Two of these close the ends of a toy platform's box and hold its side walls parallel, so that the axles running in them stay free. The side walls are 6 mm thick, 26 mm high and 155.5 mm long, and their outer faces stand 101.5 mm apart. The finished box measures 161.5 mm over both end walls.

A deck is fixed across the top edges, and a printed paper is wrapped tightly round the outside, so the corners must be flush. The box gets leaned on and is tugged forward with up to 7 N. It lives indoors; the yearly need is 400.

Plain butted corners would depend on someone holding the box square while the glue sets. A rebate does that by itself: each side wall's end drops into a step 6 mm wide and 3 mm deep, and its shoulder fixes the width.

The wall is 6 mm pine, 101.5 × 26 mm. The 3 mm left outside each step covers the side wall's end and brings the box to 155.5 + 2 × 3 = 161.5 mm. It also gives the paper a flat face to wrap.

Glue on end grain is weak, so each corner also gets two 1 mm brads, 7 mm above and below mid-height. They pass through only 3 mm of pine close to its end, where it splits easily, so I rout 0.8 mm pilots for them. Both ends are alike, and one piece serves front and rear.

The model, in CadQuery:

```python
"""End wall. Lying on its outer face, with a rebate across each end."""

import cadquery as cq

ON_FLOOR = (True, True, False)
SIDES = -1, 1
BOX_W = 101.5
WALL_H = 26
WALL_T, REBATE = 6, 3
CORNER_BRADS, PILOT_D = (-7, 7), 0.8  # from the wall's middle; the pilots of the brads

wall = cq.Workplane("XY").box(BOX_W, WALL_H, WALL_T, centered=ON_FLOOR)

rebates = (
    cq.Workplane("XY", origin=(0, 0, WALL_T - REBATE))
    .pushPoints([(s * (BOX_W - WALL_T) / 2, 0) for s in SIDES])
    .rect(WALL_T, WALL_H)
    .extrude(REBATE)
)

wall = (
    wall.cut(rebates)
    .faces(">Z")
    .workplane(origin=(0, 0, 0))
    .pushPoints([(s * (BOX_W - WALL_T) / 2, y) for s in SIDES for y in CORNER_BRADS])
    .hole(PILOT_D)
)

result = wall
```
